- One of two like spring leaves that grip a relay's flat blade; ten are in each socket, so 5 million a year.
- Each leaf is spot welded to one face of a brass pad 0.76 mm thick, which stands in the blade's plane. Height is measured from the pad's lower edge; the pad is 3.5 mm high.
- The blade is 4.8 x 0.5 mm. Its tip comes down to 7.4 mm, and the leaves should still hold it when it is raised 2.9 mm.
- Wanted: 5 to 8 N from each leaf, and shut when no blade is in.
- The cell around the pair narrows to 5.1 x 3.1 mm at its roof, 12.3 mm up.
- 10 A through the pair, continuously, at up to 70 °C ambient.

The leaf has to be a spring and a conductor at once, and to keep its force when warm: phosphor bronze, stamped in a progressive die and tinned. At 4.8 mm it is as wide as the blade. With 0.46 mm strip, two leaves give 4.4 mm² for 10 A.

The foot lies flat on the pad. Higher up the leaf leans in at 15° to close the pad's thickness, then flares out at 40° to guide the blade. The nose is bent round an inner radius of two thicknesses, so the strip does not crack, and meets its mate on the centre line. It touches the blade 10.7 mm up, so the grip lasts 3.3 mm of lift.

A blade moves each leaf 0.25 mm, and the nose is bent 1.5° further than it sits, which adds some 0.05 mm. Clamped at the pad's edge, 7.2 mm below the nose, the leaf would give about 34 N/mm x 0.3 = 10 N. The single weld sits lower and softens it. The force is to be measured on first parts.

The part in CadQuery (millimetres):

```python
"""Relay contact."""

from math import cos, radians, sin, tan
import cadquery as cq

LEAF_IN = 15
LEAF_OUT = 40
LEAF_FLARE = 1.35
RELAY_LEAF_T = 0.46
RELAY_LEAF_W = 4.8
RELAY_LEAF_L = 11
BAR_T = 0.76


def leaf_path(thickness, length):
    """Centre line (y, z) of a leaf that lies on a pad. Its nose, bent round two thicknesses, meets its mate's at y = 0."""
    lap, bend, lean = (BAR_T + thickness) / 2, radians(LEAF_OUT + LEAF_IN), radians(LEAF_OUT - LEAF_IN)
    nose = thickness * (3 - 2.5 * cos(lean / 2) / cos(bend / 2))
    flare = (nose + LEAF_FLARE * sin(radians(LEAF_OUT)), length + LEAF_FLARE * cos(radians(LEAF_OUT)))
    return [(lap, 0), (lap, length - (lap - nose) / tan(radians(LEAF_IN))), (nose, length), flare]


def leaf_side(path, distance):
    """The centre line moved sideways, towards +y for a positive distance, with sharp corners."""
    headings = [radians(a) for a in (0, 0, -LEAF_IN, LEAF_OUT, LEAF_OUT)]
    points = []
    for (y, z), before, after in zip(path, headings, headings[1:]):
        middle = (before + after) / 2
        mitre = distance / cos((after - before) / 2)
        points.append((y + mitre * cos(middle), z - mitre * sin(middle)))
    return points


thickness = RELAY_LEAF_T
width = RELAY_LEAF_W
length = RELAY_LEAF_L

path = leaf_path(thickness, length)
front = leaf_side(path, -thickness / 2)
back = leaf_side(path, thickness / 2)

leaf = cq.Workplane("YZ").polyline(front + back[::-1]).close().extrude(width / 2, both=True)

# Each bend has a radius of two thicknesses inside and three outside
for (y, z), radius in (
    (front[1], 2 * thickness),
    (back[1], 3 * thickness),
    (back[2], 2 * thickness),
    (front[2], 3 * thickness),
):
    leaf = leaf.edges("|X").edges(cq.selectors.NearestToPointSelector((0, y, z))).fillet(radius)

result = leaf
```
